Design the pivot on which a robot's side arm rises and falls. It is fixed in a steel column 74 mm deep with a 35 mm bore, and carries a two-row ball bearing (35 x 62 x 20 mm) at its outer end. A 14 mm spacer stands between bearing and column. From the bearing's outer face, then, the stack is 108 mm long. The bearing's inner ring is 43.5 mm across, and beyond that diameter its parts move. At the column's back, an M12 screw with a washer 44 mm across and 4 mm thick is to draw everything together. The arm's swing tilts the bearing with up to 110 N m, both ways. The pivot is in the open, indoors. Five a year.

Because the bearing sits outside the column, the pin is a cantilever, and the 110 N m bends it where it enters the bore. At 35 mm diameter that is 110,000 / 4,209 = 26 MPa, comfortable for C45.

A low head, 39 mm across and 2 mm high, holds the inner ring. It stays inside the ring's 43.5 mm, so it cannot rub on the moving parts.

Under the head the pin is 107.5 mm long, 0.5 mm less than the stack. The screw and its washer can therefore pull the column, spacer and inner ring against the head while the pin's own end stays free, but a 4 mm washer is too thin for that. Keeping the spacer, 43 mm across, shut on the column against 110 N m takes about 12 kN; in mild steel, such a washer spans the 35 mm bore, yields at 7 kN and gives way at 11 kN, and a fully tightened M12 screw, with some 40 kN, bends it down onto the pin. The washer's designer is therefore asked for 8 mm in place of 4, still 44 mm across and in mild steel. Twice as thick, it carries four times the load and yields at 28 kN. The screw is tightened to 40 N m, which gives about 18 kN. Its head stands 4 mm farther out behind the column than on a 4 mm washer. The M12 thread is 24 mm deep, two diameters; through the 8 mm washer and the 0.5 mm gap, a screw 25 mm long reaches 16.5 mm into it, which is ample for 18 kN.

The shank is turned 0.02 mm under 35 mm: it slides in by hand, and the long fit in the column keeps it square. Both ends are chamfered 0.5 mm.

The model, in CadQuery:

```python
"""Column pin."""

import cadquery as cq

LEAD_IN = 0.5
SLIP = 0.02  # off a pin or shaft that slides into its seat
PITCH = {3: 0.5, 4: 0.7, 5: 0.8, 6: 1, 8: 1.25, 10: 1.5, 12: 1.75}
SIDE_BEARING = (35, 62, 20, 43.5)  # 3007, open: two preloaded rows, since the swing's torque tilts it with up to 110 N m
THICK, GAP = 18, 2  # a link, and the air between two
LAYER = THICK + GAP
SIDE_THICK = 25
SIDE_LAYER = SIDE_THICK + GAP
COLUMN_DEEP = 74
POST_THICK = 2 * (COLUMN_DEEP / 2 - LAYER)
SIDE_ARM_AT = -POST_THICK / 2 - 2 * SIDE_LAYER  # near face of the side link, from the column's axis
SIDE_PIN = (SIDE_BEARING[0], 39, 2, 12, 24)
DRAW = 0.5  # a pin ends this far inside its post, so that its screw clamps the inner rings

# drawn up over a washer 8 mm thick, with 40 N m on its screw
d, head, high, thread, deep = SIDE_PIN
length = COLUMN_DEEP / 2 - SIDE_ARM_AT - DRAW  # under the head

pin = (
    cq.Workplane("XY")
    .circle(head / 2)
    .extrude(high)
    .faces(">Z")
    .edges()
    .chamfer(LEAD_IN)
    .faces("<Z")
    .workplane()
    .circle((d - SLIP) / 2)
    .extrude(length)
    .faces("<Z")
    .edges()
    .chamfer(LEAD_IN)
)

# A blind thread, drilled three pitches deeper.
pin = pin.faces("<Z").workplane().hole(thread, deep)
pin = pin.faces("<Z").workplane().hole(thread - PITCH[thread], deep + 3 * PITCH[thread])

result = pin
```
